This plate closes the free end of a ball screw axis. It carries the screw's floating bearing, holds two guide shafts and is the carriage's end stop.

Measure from the mounting table (z = 0), the centreline (y = 0) and the end of the bed (x = 0, outward positive).
- Bed: 80 wide, 20 high, with M6 threads 19 deep at z = 10, y = ±10 and ±30.
- Bearing: 22 mm outside, at z = 40, from x = 0.5 to 6.5. A circlip groove behind it ends at 7.6, the journal at 9.5. The outer ring must slide.
- Shafts: 12 h6 at z = 40, y = ±28.5, held without play.
- The bed alone must touch the table. Loads pass overhead at z = 56.

Worst load: the carriage pushes outward with 2,150 N at z = 40. Assume the shafts take none of it. Yearly need: 1,200.

The stall load bends the plate about its screw row, 30 mm below. With the four 11 mm counterbores taken out, 36 mm of full thickness is left: 2,150 × 30 / (36 × 10² / 6) = 107 MPa at 10 mm thick. 6061-T6 yields near 275. Ten millimetres also hides the journal's end.

The plate is milled, with the bearing seat and both shaft bores cut in the first set-up, so their spacing is true. The bearing seat is 22.01 mm and 8.5 deep: the ring goes in by hand and 0.9 mm stays free behind the circlip groove. A 14 mm hole lets the journal through the floor.

The shaft bores are 11.97 mm and 8 deep, a press fit on 12 h6. The M6 heads sink below the outer face.

The plate starts 0.3 mm above the table and ends at 55, 1 mm under a passing load. It is tumbled and black anodised.

CAD program (OpenSCAD, mm):

```openscad
// Idle plate. Its outer face lies at x = 0.

$fn = 96;

WIDTH = 80;
BASE_H = 20;
AXIS_Z = 40; // screw and shafts lie in one plane
TOP_Z = 56;
TABLE_PROUD = 1; // a load that overhangs the carriage passes over this plate
FRAME_TOP_Z = TOP_Z - TABLE_PROUD;
PLATE_T = 10;
SHAFT_Y = 28.5; // 29 would leave only 0.5 of wall beside the ball bushes in the carriage
CORNER_R = 0.8; // outline corners of the milled pieces
EDGE = 0.4; // broken edges
LEAD_IN = 0.4; // mouths of seats and threads
CLEAR_M6 = 6.6;
SINK_M6 = 11;
CELL = 20;
CELL_YS = [for (k = [0:3]) (k - 1.5) * CELL];
BEARING_D = 22;
BEARING_SEAT_D = BEARING_D + 0.01; // H7: the outer rings stand still, and go in by hand
SHAFT_D = 12;
SHAFT_PRESS_D = SHAFT_D - 0.03; // S7, in the idle plate
SHAFT_SEAT = 8; // depth of the blind bores in the plates
PLATE_LIFT = 0.3; // so that the base alone bears on the table
PLATE_SCREW_SINK = 6.5;
IDLE_HOLE_D = 14;
IDLE_SEAT = 8.5; // bearing, circlip and 0.9 to float
eps = 0.01;

// Places (y, z) on the face at x that looks along +x (way = 1) or -x (way = -1).
module on_x_face(x, way, places) {
    for (p = places)
        translate([x, p[0], p[1]])
            rotate([0, 90 * way, 0])
                children();
}

// A bore down from the face; with no depth it goes through the plate.
module hole(d, depth = PLATE_T + eps) {
    translate([0, 0, -depth])
        cylinder(d = d, h = depth + eps);
}

// A flat-bottomed bore with a lead-in.
module seat(d, depth, lead_in = LEAD_IN) {
    hole(d, depth);
    translate([0, 0, -lead_in])
        cylinder(r1 = d / 2, r2 = d / 2 + lead_in + eps, h = lead_in + eps);
}

// The rounded outline of a plate, drawn in by inset.
module outline(height, inset = 0) {
    offset(r = CORNER_R - inset)
        square([WIDTH - 2 * CORNER_R, height - 2 * CORNER_R], center = true);
}

// A plate across the axis, from x = 0, with its edges broken.
module slab(thickness, bottom, top) {
    translate([0, 0, (bottom + top) / 2])
        rotate([90, 0, 90])
            hull() {
                linear_extrude(thickness)
                    outline(top - bottom, EDGE);
                translate([0, 0, EDGE])
                    linear_extrude(thickness - 2 * EDGE)
                        outline(top - bottom);
            }
}

difference() {
    slab(PLATE_T, PLATE_LIFT, FRAME_TOP_Z);
    on_x_face(PLATE_T, 1, [[0, AXIS_Z]]) { // seat of bearing 6900
        seat(BEARING_SEAT_D, IDLE_SEAT);
        hole(IDLE_HOLE_D);
    }
    on_x_face(PLATE_T, 1, [[-SHAFT_Y, AXIS_Z], [SHAFT_Y, AXIS_Z]])
        seat(SHAFT_PRESS_D, SHAFT_SEAT);
    on_x_face(0, -1, [for (y = CELL_YS) [y, BASE_H / 2]]) {
        hole(CLEAR_M6);
        hole(SINK_M6, PLATE_SCREW_SINK);
    }
}
```
